Foot for an operator's table with a screen and keyboard. Four per table, 600 a year.
- Datum: the leg's axis. The leg is a 40 x 40 aluminium profile, cut square, with an M8 thread up its core.
- The legs alone stand on 822 x 690. The table should stand wider than that, as people lean on it.
- Nothing may stick out past the legs' two inner faces, where people put their feet. Outward there are 50 free.
- Worst load: 500 N on one corner.
- Smooth floor, mopped now and then; the table isn't bolted down.

To widen the stance without going inward, I set the block off-centre. It is 80 x 80, flush with the leg's two inner faces and 40 beyond the outer two. The four feet then stand on 902 x 770, and one part fits every corner when it is turned.

It is milled from aluminium bar, which needs no paint against mop water. At 25 thick it has room for the screw. A counterbore from below, 15 wide and 10 deep, hides an M8 head with 2 to spare above the block's underside, and 15 of metal remains under that head. The hole is 9. With 500 N on one corner, the floor sees less than 0.1 MPa on average.

Bare metal wouldn't keep the table in place: with friction of about 0.2 on a smooth wet floor, a sideways push of a fifth of the weight on the feet makes the table slide. So a rubber pad is glued underneath with waterproof contact adhesive. Rubber brings the friction to about 0.5, and the push to half that weight. The pad is 80 x 80 and 3 thick, with a hole of 15 for the screw, 20 from the two inner edges. It lifts the table by 3, and the screw's head then clears the floor by 5. The program draws the metal block alone.

The part in CadQuery (millimetres):

```python
"""Table foot."""

import cadquery as cq

CLEAR = {3: 3.4, 4: 4.5, 5: 5.5, 6: 6.6, 8: 9, 10: 11, 12: 13.5}
SINK = {3: 6, 4: 8, 5: 10, 6: 11, 8: 15, 12: 20}
TABLE_FOOT = (80, 25)  # the metal block; a rubber pad 3 thick is glued under it
FOOT_OUT = 20


def make_table_foot():
    return (
        cq.Workplane("XY", origin=(FOOT_OUT, FOOT_OUT, 0))
        .box(TABLE_FOOT[0], TABLE_FOOT[0], TABLE_FOOT[1], centered=(True, True, False))
        .faces("<Z")
        .workplane(origin=(0, 0, 0))
        .cboreHole(CLEAR[8], SINK[8], 10)
    )


result = make_table_foot()
```
